This base carries the tower of a self-emptying robot vacuum; the robot drives onto it to empty and charge. With the tower's axis at y = 0, the robot's side negative and the floor at z = 0 (mm), the parked robot, up to 1.95 kg, is tilted 6° nose-up about the floor line y = −207, its underside 12 above that tilted plane, with a 23 × 21 outlet, whose flap swings down into the base, at x = 48.5, y = −155 and charging pads at x = ±27.5, y = −56, while its tyres stay on the floor with inner faces at x = ±92.5 and its bumper stops at y = −15, z = 35. Above stands a column 148 wide, from z = 45 and y = 11 to 98, with bosses ending at y = 68, x = ±66.5, z = 54 and 72, and an air riser at x = 46.5, y = 67 to 90; a flat plate closes the base below, and 100,000 are needed a year. Two sprung contacts, 8 wide, are screwed to the base from below at x = ±27.5, y = −24 and reach up through it to the pads. Two homing beams shine forward through the column, one on each side of x = 0, and the base must keep them apart up to z = 88.

The base must be ramp, air duct and stand in one, so I mould it in ABS as a 2 mm shell, open below. The plate stops 20 mm short of the tip, where the ramp gets too low to cover it. Left solid, the tip would grow to 4.2 mm thick there, which would leave sinks in the ramp and take over four times as long to cool. So it is cored from below to a 2 mm skin, with a 1.2 mm rib left along the plate's edge. The tongue is 182 mm wide, which leaves 1.5 mm to each tyre and steers the robot. Its tip ramps up to a landing 7.5 mm high, so the robot's nose is lifted before it reaches the port.

The duct is 27 mm wide and runs straight from port to riser. It is open underneath until the plate goes on, so the core draws straight out and a blockage can be reached. The port's seat lies 3 mm under the robot's floor, which is room for a squeezed seal. The port is 25 mm long, 4 mm more than the robot's, in case the robot runs on.

Two ribs at x = ±67.2 carry the robot's floor, and a 28 mm wide buffer stops its bumper. Cheeks beside each contact take a step. Two upright tabs take the column's screws; side pins core their holes.

The part in build123d (millimetres):

```python
"""Foot, drawn from the tower's axis and the floor.

BUMPER, FLOOR, PORT, PAD, DISH, PITCH_Y, GUARD_Z and DUCT_END_Y are in the robot's own frame: from its centre,
y toward the tower, z from the plane that it stands on. on_tongue() carries them over.
The column is a spine with a back cover behind y = 92.
"""

import math
from build123d import *

WALL = 2
DRAFT = 0.6  # upright walls lean by this much
CORNER_R, ROOT_R = 0.9, 0.5  # inside corners between walls, and at the roots of ribs and bosses
BOSS_D, PILOT_D, CLEAR_D = 6.6, 2.3, 3.2  # for 2.9 thread-forming screws
LEAD_IN = 0.3  # chamfer at the mouth of pilots
BUMPER_R, BUMPER_TRAVEL = 139.5, 4
BUMPER_FOOT_Z = 15
FLOOR_Z = 12
PORT_X, PORT_Y, PORT_W, PORT_L = 48.5, 2.5, 23, 21  # outlet in the robot's floor
PAD_X = 27.5
PAD_Y = 102.5
PITCH, PITCH_Y = 6, -51
DOCKED = Pos(0, PITCH_Y, 0) * Rot(PITCH, 0, 0) * Pos(0, -PITCH_Y, 0)
TOWER_Y = 156
INLET_X = 46.5
SPINE_X = 74
SPINE_Z0 = 45
SPINE_SEAM_Y = 92
SPINE_BACK_Y = 98
FRONT_Y = 11
FRONT_R = 26
FOOT_TAB_X, FOOT_TAB_Y, FOOT_TAB_ZS = 66.5, 68, (54, 72)
CORNER_SCREWS = [(side * FOOT_TAB_X, FOOT_TAB_ZS[0]) for side in (1, -1)]  # through back cover and foot into the spine
SPINE_SCREWS = [(side * FOOT_TAB_X, FOOT_TAB_ZS[1]) for side in (1, -1)]
RISER_Y0 = 67.4
RISER_Y1 = 90
RISER_W = 29
BAFFLE_Y0 = 14.2
BAFFLE_Y1 = 80
BAFFLE_TOP_Z = 88  # a fin on the deck parts the two homing beams
FOOT_Z0, FOOT_RISE = 0.6, 6.2  # its top lies that far above the tongue's plane
TIP_Y, TIP_Z, STEP_Y, STEP_Z = -227, 1.4, -191, 7.5  # the tongue's ramp and landing, which lift the robot's nose over the port
GUIDE_X = 91  # the tongue's flanks steer the tyres, with 1.5 of play a side
FOOT_PLAN = [(74, TIP_Y, 10), (GUIDE_X, STEP_Y, 20), (GUIDE_X, -152, 20), (80, -90, 30), (127, -7, 40), (127, 86, 12), (70, 101, 60)]  # right half
BUFFER_W, BUFFER_TOP_Z = 28, 42  # the bumper meets it where the ports are in line
DUCT_W, DUCT_END_Y = 27, 106  # floor duct, 11 high or more, and where it sinks into the tongue
PORT_SEAT_Z = 9
REST_X, GUARD_Z = 67.2, 9.5  # rails that the docked robot rests on, and the cheeks that take a step off the contacts
DISH_R0, DISH_R1 = 143, 154
SOLE_Y, SOLE_T, SOLE_POST_Z, DUCT_POST_Z = -207, 1.8, 13, 5.2
SOLE_SCREWS = [(24, 0), *[(side * 100, y) for side in (1, -1) for y in (-10, 62)]]
DUCT_SCREWS = [(PORT_X, -175.5), (25, -84), (72, -78), (-60, -84)]  # short ones under the tongue
CONTACT_Y, CONTACT_Z, CONTACT_W, CONTACT_T, CONTACT_REACH = -24, 11.5, 8, 0.3, 31
CONTACT_LEADS = (12, 30)  # hole in the deck
PLANES = {"z": (Plane.XY, 1), "y": (Plane.XZ, -1), "x": (Plane.YZ, 1)}


def tan(angle):
    return math.tan(math.radians(angle))


def outline(*corners):
    """A sketch through corners (u, v) or (u, v, radius)."""
    face = Face(Wire.make_polygon([c[:2] for c in corners]))
    for u, v, radius in (c for c in corners if len(c) > 2 and c[2]):
        face = face.fillet_2d(radius, [face.vertices().sort_by_distance((u, v, 0))[0]])
    return face


def symmetric(*half):
    return outline(*half, *[(-c[0], *c[1:]) for c in reversed(half)])


def rect(u0, u1, v0, v1, radius=0):
    return outline((u0, v0, radius), (u1, v0, radius), (u1, v1, radius), (u0, v1, radius))


def centred(width, length, radius=0):
    return rect(-width / 2, width / 2, -length / 2, length / 2, radius)


def disc(d):
    return Face(Wire.make_circle(d / 2))


def grown(sketch, by):
    return Face(sketch.outer_wire().offset_2d(by, kind=Kind.INTERSECTION)) if by else sketch


def prism(sketch, start, end, along="z", draft=DRAFT, at=(0, 0)):
    """The sketch (x, y along z; x, z along y; y, z along x), extruded from start to end."""
    plane, sign = PLANES[along]
    start, end = sign * start, sign * end
    solid = Solid.extrude(Pos(*at, start) * sketch, (0, 0, end - start))
    if draft:
        sides = [f for f in solid.faces() if abs(f.normal_at().Z) < 0.5]
        solid = solid.draft(sides, Plane((0, 0, start), z_dir=(0, 0, end - start)), draft)
    return plane.location * solid


def turned(*corners):
    """The section (radius, z), revolved about z."""
    return Solid.revolve(Plane.XZ.location * outline(*corners), 360, Axis.Z)


def pad(sketch, start, end, along="z", draft=DRAFT, at=((0, 0),), mode=Mode.ADD):
    add([prism(sketch, start, end, along, draft, place) for place in at], mode=mode)


def pocket(sketch, start, end, along="z", draft=DRAFT, at=((0, 0),)):
    pad(sketch, start, end, along, draft, at, Mode.SUBTRACT)


def hole(d, start, end, along="z", at=((0, 0),)):
    pocket(disc(d), start, end, along, 0, at)


def cone(d, mouth, end, along="z", size=LEAD_IN, at=(0, 0)):
    """What a chamfer takes from the mouth of a hole of that diameter."""
    return prism(disc(d + 2 * size), mouth, mouth + math.copysign(size + 0.1, end - mouth), along, 45, at)


def lead_in(d, mouth, end, along="z", at=((0, 0),), size=LEAD_IN):
    add([cone(d, mouth, end, along, size, place) for place in at], mode=Mode.SUBTRACT)


def pilot(at, mouth, end, along="z", d=PILOT_D):
    """Cored holes for thread-forming screws."""
    pocket(disc(d), mouth, end, along, at=at)
    lead_in(d, mouth, end, along, at)


def inside_corners(part, where=lambda box: True):
    """The sharp inside edges of a part, as far as their bounding boxes are where asked."""
    first, found = {}, []
    for face in part.faces():
        for edge in face.edges():
            if first.setdefault(edge, face) is not face and where(edge.bounding_box()):
                middle = edge @ 0.5
                if face.normal_at(middle).cross(edge % 0.5).dot(first[edge].normal_at(middle)) > 0.7:
                    found.append(edge)
    return found


def level(z):
    """For inside_corners: those that lie at that height."""
    return lambda box: abs(box.min.Z - z) + abs(box.max.Z - z) < 0.01


def cove():
    """Section of a round that fills an inside corner at the origin, open toward -u and +v."""
    reach = CORNER_R - 0.05
    return (centred(2, 2) - Pos(-reach, reach) * disc(2 * CORNER_R) - rect(-2, -reach, 0, 2) - rect(-2, 0, reach, 2)).face()


def mirrored(places):
    return [(side * u, v) for side in (1, -1) for u, v in places]


def hand(side, shape):
    """The shape as it is on the right side (1), or mirrored to the left (-1)."""
    return shape if side > 0 else shape.mirror(Plane.YZ)


def on_tongue(shape):
    """From the docked robot's frame into the tower's."""
    return Pos(0, -TOWER_Y, 0) * DOCKED * shape


def side_x(y):
    """The spine's sides spread toward the back cover by their draft."""
    return SPINE_X - (SPINE_SEAM_Y - y) * tan(DRAFT)


def column_plan(inset=0, back=SPINE_BACK_Y):
    return symmetric((side_x(FRONT_Y) - inset, FRONT_Y + inset, FRONT_R - inset), (side_x(back) - inset, back - inset, max(6 - inset, 0) * (back == SPINE_BACK_Y)))


def tongue_point(y, z):
    """A point of the docked robot's middle plane, as y and z of the tower."""
    return tuple(on_tongue(Pos(0, y, z)).position)[1:]


def duct_roof(inset, half):
    """The floor duct stands proud of the tongue until the slope has room for it; the port's seal lies on its highest part."""
    seat = PORT_SEAT_Z - inset
    top = outline((-45, -10), (-45, -1 - inset), (-24, seat), (20 + BUMPER_TRAVEL, seat), (DUCT_END_Y, -1 - inset), (DUCT_END_Y, -10))
    return on_tongue(prism(top, 20, 80, "x", 0)) & prism(rect(-half, half, -220, 0), 21 - inset, FOOT_Z0, draft=-DRAFT, at=(PORT_X, 0))


def foot_body(inset=0):
    """The foot as one solid; with an inset, the room inside it."""
    with BuildPart() as body:
        add(on_tongue(prism(centred(400, 700), -60, FOOT_RISE - inset, draft=0)))
        pad(column_plan(inset), SPINE_Z0, 10, draft=-DRAFT)
        fillet(body.edges().filter_by(lambda e: 20 < e.center().Z < 40 and abs(e.center().X) < SPINE_X + 1 and 0 < e.center().Y < 110 and abs(e.tangent_at(0.5).Z) < 0.5), 8 + inset)
        pocket(centred(400, 400), SPINE_Z0 - inset, 70, draft=0)
        add(on_tongue(turned((0, -inset), (DISH_R0, -inset), (DISH_R1 + 2, FOOT_RISE + 1 - inset), (0, 60))), mode=Mode.SUBTRACT)
        pad(outline((TIP_Y, -10), (TIP_Y, TIP_Z - inset), (STEP_Y, STEP_Z - inset), (-120, STEP_Z - inset), (-120, -10)), -100, 100, "x", 0)
        add(duct_roof(inset, DUCT_W / 2 + 2.3 - inset))
        nose_y, nose_z = tongue_point(BUMPER_R + BUMPER_TRAVEL, BUMPER_FOOT_Z)
        pad(rect(inset - BUFFER_W / 2, BUFFER_W / 2 - inset, nose_y + (BUFFER_TOP_Z - nose_z) * tan(DRAFT) + inset, FRONT_Y + 5), BUFFER_TOP_Z - inset, 12, draft=-DRAFT)
        add(prism(grown(symmetric(*FOOT_PLAN), -inset), FOOT_Z0, 60, draft=3), mode=Mode.INTERSECT)
        if not inset:
            fillet(body.edges().filter_by(lambda e: e.center().Z > 20 and abs(e.center().X) > 105 and abs(e.tangent_at(0.5).Z) < 0.5 and e.center().Y < 88), 3)
    return body.part


def duct_plan(by=0):
    """The floor duct runs straight from the port to the riser, and is open once the sole plate is off."""
    return rect(PORT_X - DUCT_W / 2 - by, PORT_X + DUCT_W / 2 + by, tongue_point(PORT_Y - PORT_L / 2, PORT_SEAT_Z)[0] - 0.8 - by, RISER_Y1 + 0.5 + by, 3 + by)


def dock_port():
    """Longer than the robot's, so that the bin's flap still swings in when the robot has run on against the buffer"""
    return rect(-PORT_W / 2, PORT_W / 2, -PORT_L / 2, PORT_L / 2 + BUMPER_TRAVEL, 2)


def tongue_rib(x, *corners):
    """An upright rib on the tongue, with its outline as y and z of the docked robot."""
    return on_tongue(prism(outline(*corners), x - 2, x + 2, "x", 0)) & prism(rect(x - 1.1, x + 1.1, -250, 50), 0, 30)


deck, sole_top, skin, room = SPINE_Z0 - WALL, FOOT_Z0 + SOLE_T, foot_body(WALL / 2), foot_body(WALL)
with BuildPart() as foot:
    add(foot_body())
    add(room & prism(rect(-150, 150, SOLE_Y, 150), 0, 60, draft=0), mode=Mode.SUBTRACT)
    add(room & prism(rect(-150, 150, TIP_Y, SOLE_Y - 1.2), 0, 60), mode=Mode.SUBTRACT)  # cores the tip, up to a rib along the sole plate's edge
    add(prism(duct_plan(2.4), SPINE_Z0, sole_top + 1) & skin)
    add(prism(duct_plan(), SPINE_Z0, sole_top, draft=-DRAFT) & (room + duct_roof(WALL, DUCT_W / 2 + 3)), mode=Mode.SUBTRACT)
    fillet(inside_corners(foot.part, lambda box: box.min.Z > sole_top and (box.max.Y < SPINE_SEAM_Y + 1 or box.min.Z < deck - 1)), ROOT_R)
    pad(Rot(0, 0, 90) * cove(), -SPINE_X + 8, SPINE_X - 8, "x", 0, [(FOOT_PLAN[-1][1] - WALL - (deck - WALL - FOOT_Z0) * tan(3), deck)])  # where the deck meets the back
    rest = ((-33, -1), (-33, 3), (-8, FLOOR_Z), (17, FLOOR_Z), (30, -1))
    cheek = ((PAD_Y - 22, -1), (PAD_Y - 7, GUARD_Z), (PAD_Y + 5, GUARD_Z), (PAD_Y + 12, -1))
    add([tongue_rib(side * REST_X, *rest) - room for side in (1, -1)] + [tongue_rib(side * PAD_X + k * (CONTACT_W / 2 + 1.6), *cheek) for side in (1, -1) for k in (1, -1)])
    fillet(inside_corners(foot.part, lambda box: box.min.Z > STEP_Z - 1 and box.max.Y < 0 and box.size.Y > 5 and not DUCT_W + 4 < box.center().X < REST_X - 2), ROOT_R)
    pocket(dock_port(), 21, 6, at=[(PORT_X, tongue_point(PORT_Y, PORT_SEAT_Z)[0])])
    for place in SOLE_SCREWS:
        add(prism(disc(BOSS_D + 0.3), SPINE_Z0, SOLE_POST_Z, at=place) & skin)
        pilot([place], SOLE_POST_Z, (place[1] + TOWER_Y - PITCH_Y) * tan(PITCH) + FOOT_RISE - WALL)
    add([prism(disc(BOSS_D + 0.3), 20, DUCT_POST_Z, at=place) & skin for place in DUCT_SCREWS])
    pilot(DUCT_SCREWS, DUCT_POST_Z, DUCT_POST_Z + 5.4)
    for place in mirrored([(PAD_X, CONTACT_Y)]):  # seats of the contacts
        add(prism(disc(BOSS_D), SPINE_Z0, CONTACT_Z + CONTACT_T / 2, at=place) & skin)
        pilot([place], CONTACT_Z + CONTACT_T / 2, CONTACT_Z + 6.7)
    pocket(centred(CONTACT_W + 1, 28), 30, 12, draft=0, at=mirrored([(PAD_X, CONTACT_Y - CONTACT_REACH)]))
    pocket(rect(PORT_X - DUCT_W / 2 + 0.2, INLET_X + RISER_W / 2 - 2.4, RISER_Y0 + 2, RISER_Y1 - 0.2, 3), deck, SPINE_Z0, draft=0)
    hole(7, deck, SPINE_Z0, at=[CONTACT_LEADS])
    pad(rect(-1.1, 1.1, BAFFLE_Y0 - 0.4, BAFFLE_Y1), SPINE_Z0, BAFFLE_TOP_Z)
    fillet(inside_corners(foot.part, level(SPINE_Z0)), ROOT_R)
    for side in (1, -1):  # tabs that the spine is screwed to
        add(hand(side, prism(rect(FOOT_TAB_X - 4.5, FOOT_TAB_X + 4.5, FOOT_TAB_Y, FOOT_TAB_Y + 3), SPINE_Z0, FOOT_TAB_ZS[1] + 5)))
    hole(CLEAR_D, FOOT_TAB_Y - 1, FOOT_TAB_Y + 4, "y", CORNER_SCREWS + SPINE_SCREWS)

result = foot.part
```
